- Job: carry the payload of an inspection quadcopter from the lower frame plate up into the upper one, and hold the two plates apart.
- Datum: top face of the lower plate. The upper plate's underside is 45 mm above it.
- Both plates are 1.5 mm thick, with a 5.5 mm hole on the pillar's axis. An M5 x 10 screw comes down through the upper plate. An M5 x 12 screw comes up through a 3 mm payload plate and the lower plate.
- Between the plates the pillar passes through a 9.4 mm bore in a plastic frame wall.
- Load: up to 280 N of tension, if a swinging load hangs on one pillar alone.
- Outdoor use, with vibration from the rotors.
- 400 a year.

The plates fix the length at 45 mm and the screws fix the thread, which leaves the section and the material. I use 9 mm round 6061 aluminium, which passes the 9.4 mm bore and leaves 2 mm of wall round an M5 thread.

280 N over the smallest ring, 8 mm outside and 5 mm inside at the end chamfer, is 280/31 = 9 MPa. Steel would only add mass.

Each end is tapped 12 mm deep. The lower screw reaches 12 - 3 - 1.5 = 7.5 mm into the pillar and the upper one 8.5 mm, so neither bottoms. Separate holes leave about 17 mm of solid bar in the middle.

The rod is faced to length, chamfered 0.5 mm and tapped from both ends. The faces set the gap between the plates, so they are turned square rather than left as sawn. Both ends are alike, so it cannot be fitted upside down.

The model, in CadQuery:

```python
"""Pillar."""

import cadquery as cq

PITCH = {2: 0.4, 2.5: 0.45, 3: 0.5, 4: 0.7, 5: 0.8}
LEAD_IN = 0.5
SHEET = 1.5
FRAME_H = 48
FRAME_GAP = FRAME_H - 2 * SHEET
PILLAR_D = 9


def tapped(body, face, m, depth):
    return (
        body.faces(face).workplane().hole(m, depth)
        .faces(face).workplane().hole(m - PITCH[m], depth + 2.5 * PITCH[m])
    )


PILLAR_THREAD = 12

# carries the payload up into the deck
pillar = (
    cq.Workplane("XY")
    .circle(PILLAR_D / 2)
    .extrude(FRAME_GAP)
    .faces("<Z or >Z")
    .edges()
    .chamfer(LEAD_IN)
)
for end in (">Z", "<Z"):
    pillar = tapped(pillar, end, 5, PILLAR_THREAD)

result = pillar
```
